Two upright side frames form the nose of a single-seat multicopter, and something must hold them parallel at the foot and at the top of the nose.

- Inner faces of the frames: 250 mm apart, flat and parallel.
- At the foot the part lands on posts 50 mm deep fore and aft; at the top, on pillars 60 mm deep. It should stay within that depth in both places.
- One part should serve both places.
- A pilot pulling himself up may load the middle with 900 N in any direction.
- Hand-welded, then painted with the frame.
- 40 a year.

I treat it as a beam with free ends, which is the hard case: 900 × 0.25/4 = 56 N m. A 40 × 20 × 2 tube bent across its weak side has 1.44 cm³, so 39.1 MPa; across its strong side it has 2.22 cm³, so 25.3 MPa. A slanting pull bends it both ways at once, and the worst one puts √(39.1² + 25.3²) = 47 MPa on a corner. Welded 6061-T6 yields at around 115 MPa, so the welds at the ends have room too.

The flat section suits the place. Its 40 mm side fits within the 50 mm post with 10 mm to spare, while the 20 mm side takes little room from the pilot's feet. The frames' faces are parallel, so the ends are square cuts 250 mm apart. With no holes and no handed features, the same piece goes in at the foot and at the top.

CAD program (FreeCAD, mm):

```python
"""Flat tie."""

import FreeCAD as App
import Part
from FreeCAD import Vector

WALL = 2
TUBE_FLAT = (40, 20, WALL)
FRAME_IN = 125

width, depth, wall = TUBE_FLAT
length = 2 * FRAME_IN

outside = Part.makeBox(length, width, depth, Vector(0, -width / 2, -depth / 2))
inside = Part.makeBox(length + 2, width - 2 * wall, depth - 2 * wall, Vector(-1, -width / 2 + wall, -depth / 2 + wall))

result = outside.cut(inside)
Part.show(result)
```
